This part joins a micro servo's motor, angle sensor and gear pins, between 20 × 8.5 covers at z 6.6 and 14.6 (x from output end, y from mid-thickness, z from base, mm). It takes from below the sensor, 6.4 across with a flat at 2.8 and a 2.6 bush, shoulder at (4.6, 0, 11.9), and the motor, 6 across with a 2.2 nose, face at (15.85, 0, 11.8); from above, pins of 1 and 0.6 with feet at (8.8, 0, 9.3) and (12.71, 0.73, 11.8), carrying gears up to 6.7 across from z 12.85, and another thrusting at (4.6, 0, 13.95). It backs a circuit board at z 2.4, whose edges have notches 1 wide for pilots at (10, ±2.9); pegs and screws of 1 pass at (1.25, ±3) and at (12.7, −3.15) and (19, 3.15), and frame screws of 1.2 along y at x −1.6 and 21.6, z 15.05, carry 8 N along x, applied 12 higher and 7.5 off mid-thickness; 200,000 a year, dry.

Every gear axis starts from this part, so one deck holds both pins, the sensor and the motor. Injection-moulded PA6 fills the 0.7 mm walls; two side slides form the ears.

- Pilot holes 0.03 under the bush and the nose set the two axes. The bodies have 0.1 of play and are held by crush ribs, six for the sensor and three for the motor, whose forces cancel.
- The pin seats are six-sided, 0.04 under the pin. The pin crushes the flats into the corners and doesn't stretch the boss. The main seat is 3.55 deep.
- The thrust collar rises to z 13.95. It is left open over 120° toward the main pin, because the 6.7 mm wheel there sweeps through that gap.
- The ears are 1.6 thick and 4 wide. They rise past the upper seam, so only 1.55 mm of their height is rooted in this part. Their roots rise as tongues into slots right through the gear cover's end walls, which steady them only sideways, after 0.05 of play. The 1.55 mm carries the rest: each ear takes 8 × 12 / 23.2 = 4.1 N up or down, 4 N along x and 8 × 7.5 / 23.2 = 2.6 N along y. With levers of 1.7 and 1.2 that is 11.8 N mm on 0.64 mm³ and 4.4 N mm on 0.66 mm³, or 27 MPa with the direct pull; moist PA6 stands about 45.
- Posts reach down to the board.

The model, in CadQuery:

```python
"""Middle case."""

from math import acos, cos, radians, sin, sqrt, tan
import cadquery as cq

LENGTH, THICK, CORNER_R = 20, 8.5, 1  # at the lower seam, where the case is largest
LOWER_SEAM = 6.6
UPPER_SEAM = 14.6
DRAFT = 0.5
SEAM_BEVEL = 0.1
WALL = 0.7
FLOOR = 0.7
INSIDE_R = 0.2
LIP = 0.35
LIP_HIGH = 0.5
LIP_DRAFT = 1
EAR_Z, EAR_WIDE, EAR_THICK, EAR_PITCH, EAR_HOLE, EAR_EDGE_R = 15.05, 4, 1.6, 23.2, 1.3, 0.2
LEAD_IN, SMALL_LEAD_IN, BREAK = 0.3, 0.2, 0.1  # chamfers at the seats, and at small holes and shafts
GAP, BOSS_INSET = 0.15, 0.25  # between pieces that must not touch; bosses run into the wall as far as this from the outside
PEG_INSET = 1.25
PEG_D = 1
PEG_PRESS = 0.08
PEG_BOSS = 1.9
PEGS = [(PEG_INSET, side * (THICK / 2 - PEG_INSET)) for side in (-1, 1)]
STAGES = [(0.15, 10, 33), (0.15, 10, 43), (0.2, 10, 32), (0.2, 11, 31), (0.3, 8, 20)]  # module, pinion, wheel
CENTRES = [module * (pinion + wheel) / 2 for module, pinion, wheel in STAGES]
OUTPUT = (4.6, 0)
MOTOR = (15.85, 0)  # between the two case screws
PIN_A = (OUTPUT[0] + CENTRES[4], 0)
PIN_B_ANGLE = acos((CENTRES[1] ** 2 + (MOTOR[0] - PIN_A[0]) ** 2 - CENTRES[0] ** 2) / (2 * CENTRES[1] * (MOTOR[0] - PIN_A[0])))
PIN_B = (PIN_A[0] + CENTRES[1] * cos(PIN_B_ANGLE), CENTRES[1] * sin(PIN_B_ANGLE))
WHEEL_GAP = 0.3
PIN_PRESS = 0.04
DECK, PAD_HIGH = 12.6, 0.25  # the floor of the gear room, and its thrust pads
PAD_A_D, PAD_B_D = 1.8, 1.1  # the first gear's pad lies inside its pinion's roots, clear of the second gear's teeth
GEAR2_Z, GEAR2_WHEEL = DECK + PAD_HIGH, 0.8
GEAR3_Z = GEAR2_Z + GEAR2_WHEEL + WHEEL_GAP
PIN_A_D = 1
PIN_A_Z = 9.3
PIN_A_BOSS = 2.1
PIN_B_D = 0.6
DECK_COLLAR_R, DECK_COLLAR_WIDE, DECK_COLLAR_OPEN = 1.4, 0.6, 120
PILOT_PRESS, SEAT_PLAY, RIB_D, RIB_CRUSH = 0.03, 0.1, 0.6, 0.1
MOTOR_D = 6
MOTOR_Z = 11.8
MOTOR_NOSE = 2.2
MOTOR_BULKHEAD, MOTOR_GRIP, CORE_HOLE, CORE_OFFSET = 11.45, 4, 1.1, 2.95
PIN_B_Z = MOTOR_Z  # its seat goes through the whole deck, and it stands on the edge of the motor's bulkhead
POT_D, POT_HIGH, POT_FLAT, POT_Z = 6.4, 2.8, 2.8, DECK - FLOOR
POT_BUSH = 2.6
POT_BULKHEAD, POT_COLLAR = 8.3, 0.6
BOARD_THICK = 0.8
BOARD_Z = 1.6
POST_X, POST_Y = 1.6, 1.85  # two posts back the board where the lead is pinched
SIDE_POST_X = 10
SIDE_POST_Y = 2
SIDE_POST_WIDE = 1
PILOT_Y = 2.9
PILOT_D = 0.9
SCREW_OFFSET = 3.15
SCREWS = [(MOTOR[0] + k * SCREW_OFFSET, k * SCREW_OFFSET) for k in (-1, 1)]
SCREW_CLEAR = 1.1
SCREW_BOSS = 2.1
SCREW_FOOT = 3.2
SEAM_INSET = (UPPER_SEAM - LOWER_SEAM) * tan(radians(DRAFT))  # the case at the upper seam lies so far inside the lower


def level(z, at=(0, 0)):
    return cq.Workplane("XY", origin=(at[0], at[1], z))


def raised(outline, z):
    return outline.reset().moved(cq.Location(cq.Vector(0, 0, z)))


def prism(outline, height, taper=0):
    return cq.Workplane("XY").placeSketch(outline).extrude(height, taper=taper)


def loft(*outlines):
    return cq.Workplane("XY").placeSketch(*outlines).loft(ruled=True)


def cone(at, z, r0, r1, height, way=1):
    """A cone from radius r0 at height z to radius r1, up (way 1) or down (way -1)."""
    return cq.Workplane(obj=cq.Solid.makeCone(r0, r1, height, cq.Vector(at[0], at[1], z), cq.Vector(0, 0, way)))


def polar(r, angle):
    return r * cos(angle), r * sin(angle)


def case_outline(z, inset=0.0):
    """The case's section at height z, drawn in by inset all round."""
    outline = (
        cq.Sketch()
        .push([(LENGTH / 2, 0)])
        .rect(LENGTH - 2 * inset, THICK - 2 * inset)
        .reset()
        .vertices()
        .fillet(max(CORNER_R - inset, CORNER_R - WALL))
    )
    return raised(outline, z)


def lip(z, inset, way):
    """The lap joint's lip on the middle case, up (way 1) or down (way -1) from a seam. It stops short of the screw bosses and the pegs."""
    tip, lean = z + way * LIP_HIGH, LIP_HIGH * tan(radians(LIP_DRAFT))
    outer = loft(case_outline(z, inset + WALL - LIP), case_outline(tip, inset + WALL - LIP + lean))
    inner = loft(case_outline(z, inset + WALL), case_outline(tip, inset + WALL - lean))
    ring = outer.cut(inner)
    for at in SCREWS + PEGS:
        ring = ring.cut(level(z, at).box(SCREW_FOOT, SCREW_FOOT, 3 * LIP_HIGH))
    return ring


def flatted_round(z, at, d, flat):
    """A round with a flat on its +X side."""
    outline = (
        cq.Sketch()
        .push([at])
        .circle(d / 2)
        .reset()
        .push([(at[0] + flat + d / 2, at[1])])
        .rect(d, d, mode="s")
    )
    return raised(outline, z)


def mouth(at, z, d, size, way=1):
    """The cone that a lead-in takes out of a hole of diameter d, which opens upward (way 1) or downward (way -1) at height z."""
    return cone(at, z, d / 2 + size, d / 2 - BREAK, size + BREAK, -way)


def sector(z, at, r0, r1, start, end, height):
    """A piece of a ring between two angles in degrees."""
    a, b, c = (radians(angle) for angle in (start, (start + end) / 2, end))
    return (
        level(z, at)
        .moveTo(*polar(r0, a))
        .threePointArc(polar(r0, b), polar(r0, c))
        .lineTo(*polar(r1, c))
        .threePointArc(polar(r1, b), polar(r1, a))
        .close()
        .extrude(height)
    )


def boss(z, at, d, height, inset=BOSS_INSET):
    """A boss round a case screw or a peg, run square into the wall or corner beside it, as far as inset from the outside."""
    side, end = (1 if at[1] > 0 else -1), (at[0] > MOTOR[0]) - (at[0] < OUTPUT[0])
    post = level(z, at).circle(d / 2).extrude(height)
    post = post.union(level(z, (at[0], at[1] + side * d / 2)).rect(d, d).extrude(height))
    if end:
        post = post.union(level(z, (at[0] + end * d / 2, at[1] + side * d / 2)).rect(d, 2 * d).extrude(height))
    return post.intersect(prism(case_outline(z, inset), height))


def peg(at, z, d, length, way):
    """A peg with a lead-in that stands up (way 1) or down (way -1) from height z."""
    pin = level(z, at).circle(d / 2).extrude(way * length)
    return pin.faces(">Z" if way > 0 else "<Z").edges().chamfer(SMALL_LEAD_IN)


def crush_socket(at, z, d, press, depth, way=1):
    """The room of a six-sided hole with a lead-in, which opens upward (way 1) or downward (way -1) at height z.
    A pin of diameter d crushes its flats into its corners, and doesn't stretch the boss."""
    corner_r = (d - press) / 2 / cos(radians(30))
    corners = [polar(corner_r, radians(angle)) for angle in range(0, 360, 60)]
    socket = level(z, at).polyline(corners).close().extrude(-way * depth)
    return socket.union(mouth(at, z, d - press, GAP, way))


def drafted(height):
    return height * tan(radians(DRAFT))


def cored_hole(at, d, z0, z1):
    """The room of a core pin that is d across at z1 and draws out toward z0."""
    return cone(at, z0, d / 2 + drafted(z1 - z0), d / 2, z1 - z0)


def crush_rib(at, z0, z1, d=RIB_D):
    """A round rib from z0 up to z1, with a point to lead the part in."""
    return level(z0 + d, at).circle(d / 2).extrude(z1 - z0 - d).union(cone(at, z0, d / 8, d / 2, d))


def oblong(z, x0, x1, y, wide):
    return raised(cq.Sketch().push([((x0 + x1) / 2, y)]).rect(x1 - x0, wide), z)


def room_outline(z, start, end):
    """A room of the middle case. One that starts at the potentiometer leaves its collar standing."""
    lean = drafted(z - LOWER_SEAM)
    outline = (
        cq.Sketch()
        .push([((start + end) / 2, 0)])
        .rect(end - start - 2 * lean, THICK - 2 * (WALL + lean))
        .reset()
    )
    if start == OUTPUT[0]:
        collar = flatted_round(0, OUTPUT, POT_D + 2 * (POT_COLLAR + lean), POT_BULKHEAD - OUTPUT[0] + lean)
        outline = outline.face(collar, mode="s").reset()
    return raised(outline.vertices().fillet(CORNER_R - WALL), z)


def side_post(z, side, outer):
    """The section at height z of a post beside a broad wall, which grows by its draft from the board upward."""
    lean = drafted(z - BOARD_Z - BOARD_THICK)
    half, inner = SIDE_POST_WIDE / 2 + lean, SIDE_POST_Y - lean
    return oblong(z, SIDE_POST_X - half, SIDE_POST_X + half, side * (inner + outer) / 2, outer - inner)


pot_floor = POT_Z - POT_HIGH
case = prism(case_outline(LOWER_SEAM), UPPER_SEAM - LOWER_SEAM, taper=DRAFT)
case = case.faces("<Z or >Z").edges().chamfer(SEAM_BEVEL)
# the room under the potentiometer, and the well between its collar and the motor
for start, end, top in ((WALL, PIN_A[0], pot_floor), (OUTPUT[0], MOTOR_BULKHEAD, POT_Z)):
    room = loft(room_outline(LOWER_SEAM, start, end), room_outline(top, start, end))
    case = case.cut(room.faces(">Z").edges().fillet(INSIDE_R))
pin_a_boss_high = DECK - PIN_A_Z + FLOOR
case = case.union(cone(PIN_A, DECK - pin_a_boss_high, PIN_A_BOSS / 2, PIN_A_BOSS / 2 + drafted(pin_a_boss_high), pin_a_boss_high))
# the gear room; the bosses stay level with the seams
room = loft(case_outline(DECK, SEAM_INSET + WALL + drafted(UPPER_SEAM - DECK)), case_outline(UPPER_SEAM, SEAM_INSET + WALL))
case = case.cut(room.faces("<Z").edges().fillet(INSIDE_R))
for at in SCREWS:
    case = case.union(boss(DECK, at, SCREW_BOSS, UPPER_SEAM - DECK))
for at in PEGS:
    case = case.union(boss(LOWER_SEAM, at, PEG_BOSS, UPPER_SEAM - LOWER_SEAM))
    for seam, way in ((LOWER_SEAM, -1), (UPPER_SEAM, 1)):
        case = case.cut(crush_socket(at, seam, PEG_D, PEG_PRESS, (UPPER_SEAM - LOWER_SEAM) / 2, way))
# the potentiometer's seat: two ribs on the flat take up its turning play, two stand square opposite them, and one at each side
case = case.cut(prism(flatted_round(pot_floor, OUTPUT, POT_D + SEAT_PLAY, POT_FLAT + SEAT_PLAY / 2), POT_HIGH))
stand_off, rib_y = RIB_D / 2 - RIB_CRUSH, POT_FLAT / 3
rib_r = POT_D / 2 + stand_off
for k in (-1, 1):
    for x, y in ((POT_FLAT + stand_off, k * rib_y), (-sqrt(rib_r ** 2 - rib_y ** 2), k * rib_y), (0, k * rib_r)):
        case = case.union(crush_rib((OUTPUT[0] + x, y), pot_floor + BREAK, POT_Z))
# the motor's seat
case = case.cut(cored_hole(MOTOR, MOTOR_D + SEAT_PLAY, LOWER_SEAM, MOTOR_Z))
case = case.cut(cone(MOTOR, LOWER_SEAM, MOTOR_D / 2 + LEAD_IN / 2 + SEAT_PLAY / 2, MOTOR_D / 2, LEAD_IN))
for angle in (0, 120, 240):
    x, y = polar(MOTOR_D / 2 + stand_off, radians(angle))
    case = case.union(crush_rib((MOTOR[0] + x, MOTOR[1] + y), MOTOR_Z - MOTOR_GRIP, MOTOR_Z))
for k in (-1, 1):  # the thick corners are cored out
    case = case.cut(cored_hole((MOTOR[0] + k * CORE_OFFSET, -k * CORE_OFFSET), CORE_HOLE - 2 * drafted(MOTOR_Z - LOWER_SEAM), LOWER_SEAM, MOTOR_Z))
# the pilot holes that set the two axes, and the third gear's thrust collar
for at, d, z in ((OUTPUT, POT_BUSH, POT_Z), (MOTOR, MOTOR_NOSE, MOTOR_Z)):
    case = case.cut(level(z, at).circle((d - PILOT_PRESS) / 2).extrude(DECK - z))
    case = case.cut(mouth(at, z, d - PILOT_PRESS, BREAK, -1))
case = case.union(sector(DECK, OUTPUT, DECK_COLLAR_R, DECK_COLLAR_R + DECK_COLLAR_WIDE, DECK_COLLAR_OPEN / 2, 360 - DECK_COLLAR_OPEN / 2, GEAR3_Z - DECK))
# posts on the board, which go on as ribs of the walls
root, tip = LOWER_SEAM - LIP_HIGH, BOARD_Z + BOARD_THICK
inside = THICK / 2 - WALL
for side in (-1, 1):
    y, lean = side * POST_Y, drafted(root - tip)
    case = case.union(loft(
        oblong(root, WALL - LIP / 2, POST_X, y, WALL),
        oblong(pot_floor, WALL - LIP / 2, POST_X + drafted(pot_floor - root), y, WALL + 2 * drafted(pot_floor - root)),
    ))
    case = case.union(loft(
        oblong(tip, WALL + GAP + lean, POST_X - lean, y, WALL - 2 * lean),
        oblong(root, WALL + GAP, POST_X, y, WALL),
    ))
    case = case.union(loft(side_post(tip, side, inside - GAP), side_post(root, side, inside - GAP + lean)))
    case = case.union(loft(side_post(root, side, inside + LIP / 2), side_post(POT_Z, side, inside + LIP / 2)))
    case = case.union(peg((SIDE_POST_X, side * PILOT_Y), tip, PILOT_D, BOARD_THICK - BREAK, -1))
# lips
case = case.union(lip(LOWER_SEAM, 0, -1))
case = case.union(lip(UPPER_SEAM, SEAM_INSET, 1))
# ears; their roots rise as tongues in the gear cover's end walls
ears = (
    cq.Workplane("XZ", origin=(LENGTH / 2, EAR_THICK / 2, EAR_Z))
    .slot2D(EAR_PITCH + EAR_WIDE, EAR_WIDE)
    .extrude(EAR_THICK)
    .faces("|Y")
    .edges()
    .fillet(EAR_EDGE_R)
)
ears = ears.cut(
    cq.Workplane("XZ", origin=(LENGTH / 2, THICK / 2, EAR_Z))
    .pushPoints([(-EAR_PITCH / 2, 0), (EAR_PITCH / 2, 0)])
    .circle(EAR_HOLE / 2)
    .extrude(THICK)
)
ears = ears.cut(level(EAR_Z, (LENGTH / 2, 0)).box(LENGTH - 2 * (SEAM_INSET + WALL), THICK, 2 * EAR_WIDE))
case = case.union(ears)
# pin seats and screw holes
for at, d, z, pad in ((PIN_A, PIN_A_D, PIN_A_Z, PAD_A_D), (PIN_B, PIN_B_D, PIN_B_Z, PAD_B_D)):
    case = case.union(level(DECK, at).circle(pad / 2).extrude(PAD_HIGH))
    case = case.cut(crush_socket(at, DECK + PAD_HIGH, d, PIN_PRESS, DECK + PAD_HIGH - z))
for at in SCREWS:
    case = case.cut(cored_hole(at, SCREW_CLEAR, LOWER_SEAM, UPPER_SEAM))

result = case
```
